- Right-hand side of a server tray's detachable port end. It hangs the whole end on the tray's wall, and comes off without tools.
- Datum: front panel's outer face, centreline, tray floor; depths run inward.
- Tray wall: inner face 213.8 mm out, starting at depth 234 mm. It has 7.1 mm pegs, 4.8 mm long, at depth 244 mm, 88 mm up, and at depth 270 mm, 122 mm up; and a 4.2 mm hole at depth 254 mm, 148 mm up, for the 4 mm pin of a press-in plunger with a 6.4 mm body and a 4.1 mm bore.
- Panel ear: inner face 204 mm out, 2.5 mm holes at depth 7.5 mm, 96 and 112 mm up.
- Deck: top face 85.2 mm up, 2.5 mm holes 196 mm out at depths 60, 87 and 112 mm, and 204.5 mm out at 151, 174 and 192 mm.
- Loads: 50 N down at the front edge; 40 N inward per plug.
- 3,000 a year.

The end must slide on and lock by hand, so the cheek has two level slots, open at the rear, that run over the wall's pegs. Plugging in pushes the closed ends of the slots against the pegs. The plunger, pressed into a 6.4 mm hole, stops the cheek from sliding off.

It is 1.2 mm galvanised steel, punched and bent. The panel's ear and the wall are nearly 10 mm apart sideways, so the sheet steps out 9.6 mm at 45° behind the front part and then runs 0.2 mm inside the wall. Two feet turn inward onto the deck for the six rivets.

The slots are 7.4 mm high for 7.1 mm pegs. With 50 N at the front and pegs 26 mm apart in depth, the nearer peg carries 50 x 270 / 26 = 520 N if the plunger gives no help, or 61 MPa of bearing. The plunger sits 60 mm above that peg, and its play, 0.1 mm in the wall and 0.05 mm in its body, limits the droop at the front to about 0.6 mm. Shallow embosses stiffen both flat areas.

CAD program (CadQuery, mm):

```python
"""Right cheek. The front panel's outer face is y = -934, so a depth in the brief is y + 934."""

import cadquery as cq

SIDES = (1, -1)
T = 1.2                                     # sheet, and its inside bend radius
HALF = 215
INSIDE = HALF - T
STANDOFF_M4 = 7.1
FRONT = -934
DECK_Z = 84
CHEEK_X = 204
ARM_X = INSIDE - 0.2
DECK_TOP = DECK_Z + T
DECK_PEGS = [(-690, 88), (-664, 122)]
PLUNGER = (-680, 148)
DECK_RIVETS = [(196, y) for y in (-874, -847, -822)] + [(204.5, y) for y in (-783, -760, -742)]
EAR_RIVETS = [(-926.5, 96), (-926.5, 112)]
CSK = {"diameter": 2.5, "cskDiameter": 4.1, "cskAngle": 90, "depth": T}


def bent(plane, points, start, end):
    """A bent strip drawn on a plane by the corners of its middle line, from start to end along the plane's normal."""
    corners = [cq.Vector(*p) for p in points]
    normals = [cq.Vector(a.y - b.y, b.x - a.x).normalized() for a, b in zip(corners, corners[1:])]
    turns = list(zip(normals[:1] + normals, normals + normals[-1:]))
    left, right = ([p + (a + b) * (s * T / 2 / (1 + a.dot(b))) for p, (a, b) in zip(corners, turns)] for s in SIDES)
    base = cq.Workplane(plane).workplane(offset=start)
    part = base.polyline([(p.x, p.y) for p in right + left[::-1]]).close().extrude(end - start)
    for s, side in zip(SIDES, (left, right)):
        for corner, (a, b) in zip(side[1:-1], turns[1:-1]):
            middle = base.plane.toWorldCoords((corner.x, corner.y, (end - start) / 2))
            radius = T if s * a.cross(b).z > 0 else 2 * T
            part = part.edges(cq.selectors.NearestToPointSelector(middle.toTuple())).fillet(radius)
    return part


def emboss(sheet, center, length, width, height, radius):
    """The sheet with a rounded panel pressed toward -x from the face that center lies on."""
    grow = 2 * height
    foot = cq.Sketch().rect(length + grow, width + grow).vertices().fillet(radius + height)
    top = cq.Sketch().rect(length, width).vertices().fillet(radius)
    hollow = (
        cq.Workplane(cq.Plane(origin=center, xDir=(0, 1, 0), normal=(-1, 0, 0)))
        .placeSketch(foot, top.moved(cq.Location(cq.Vector(0, 0, height))))
        .loft(ruled=True)
    )
    return sheet.cut(hollow).union(hollow.translate((-T, 0, 0)))


x, arm, m, low = CHEEK_X - T / 2, ARM_X - T / 2, DECK_TOP + T / 2, DECK_TOP + 3.5
wall = bent("XY", [(x, FRONT + 2.8), (x, -813), (arm, -813 + arm - x), (arm, -650)], 70, 170)
outline = (
    cq.Workplane("YZ")
    .polyline([(FRONT, low), (-730, low), (-730, 76), (-682, 76), (-682, 102), (-656, 110), (-656, 134), (-672, 158),
               (-799, 158), (-799, 154), (-817, 154), (-817, 163), (FRONT, 163)])
    .close()
    .extrude(HALF)
    .edges("|X")
    .filter(lambda e: e.Center().z > 155 and e.Center().y > FRONT + 1)
    .fillet(3)
)
# the deck hangs on two pegs of the wall
openings = (
    cq.Workplane("YZ")
    .pushPoints([(y - STANDOFF_M4 / 2 + 15, z) for y, z in DECK_PEGS])
    .slot2D(30, STANDOFF_M4 + 0.3)
    .pushPoints([PLUNGER])
    .circle(3.2)
    .extrude(HALF)
)
cheek = (
    wall.intersect(outline)
    .cut(openings)
    .union(bent("XZ", [(x, low + 4), (x, m), (189, m)], 817, -FRONT - 6))
    .union(bent("XZ", [(arm, low + 4), (arm, m), (197, m)], 735, 799))
)

cheek = (
    cheek.copyWorkplane(cq.Workplane("XY", origin=(0, 0, DECK_TOP + T)))
    .pushPoints(DECK_RIVETS)
    .cskHole(**CSK)
)
cheek = (
    cheek.copyWorkplane(cq.Workplane("ZY", origin=(CHEEK_X - T, 0, 0)))
    .pushPoints([(z, y) for y, z in EAR_RIVETS])
    .cskHole(**CSK)
)
cheek = emboss(cheek, (CHEEK_X, -870, 130), 94, 46, 1, 4)
result = emboss(cheek, (ARM_X, -756, 126), 76, 46, 1, 4)
```
